- Upright of the equipment frame inside a satellite.
- It stands on a deck, height 0, and carries five shelves with their top faces at 299, 599, 1039, 1339 and 1639 mm. They are 9.5 mm thick and are cut to suit the post.
- Where an equipment box goes between two posts, they stand 380 mm apart between centres. Its foot is 330 mm wide.
- Square diagonal struts and flat plates join its sides, in up to two directions at right angles.
- At launch it takes up to 8 kN along its length, and the loaded shelves bend it as well.
- Surroundings: dry nitrogen.
- 48 a year.

Struts and plates arrive from two directions at right angles, so a square tube suits better than a round one: their ends need only plain cuts. It is 31.75 mm wide, which leaves 348 mm between posts, or 9 mm on each side of a box.

The 3.2 mm wall gives 365 mm² of metal. 8 kN brings 22 MPa, and the rest up to the 110 MPa of welded 6061-T6 is there for the bending from the shelves. Buckling is remote: over the longest free bay, 430 mm, Euler's load is some 185 kN, and the post would yield at its welds long before, at 40 kN.

Each post is one piece, 1654 mm long, and passes all five shelves. Short posts between shelves would put the load of each shelf through the welds of all the shelves below it. The top stands 15 mm above the last shelf, which leaves room for a weld on every side that meets the shelf: all four in a hole, three in a notch at the shelf's edge. Sawing to length is the only operation.

CAD program (FreeCAD, mm):

```python
"""Frame post."""

import FreeCAD as App
import Part
from FreeCAD import Vector

Z_LAUNCH = 1005
Z_DECK = Z_LAUNCH + 42
DECK_T = 19.05
Z_SHELVES = [Z_DECK + DECK_T, 1365, 1665, 2105, 2405, 2705]  # top faces
POST_W = 31.75
POST_WALL = 3.2
POST_L = Z_SHELVES[-1] + 15 - Z_SHELVES[0]


def box_section(w, h, length, wall=0.0):
    section = Part.makeBox(w, h, length, Vector(-w / 2, -h / 2, 0))
    if wall:
        bore = Part.makeBox(w - 2 * wall, h - 2 * wall, length, Vector(wall - w / 2, wall - h / 2, 0))
        section = section.cut(bore)
    return section


result = box_section(POST_W, POST_W, POST_L, POST_WALL)
Part.show(result)
```
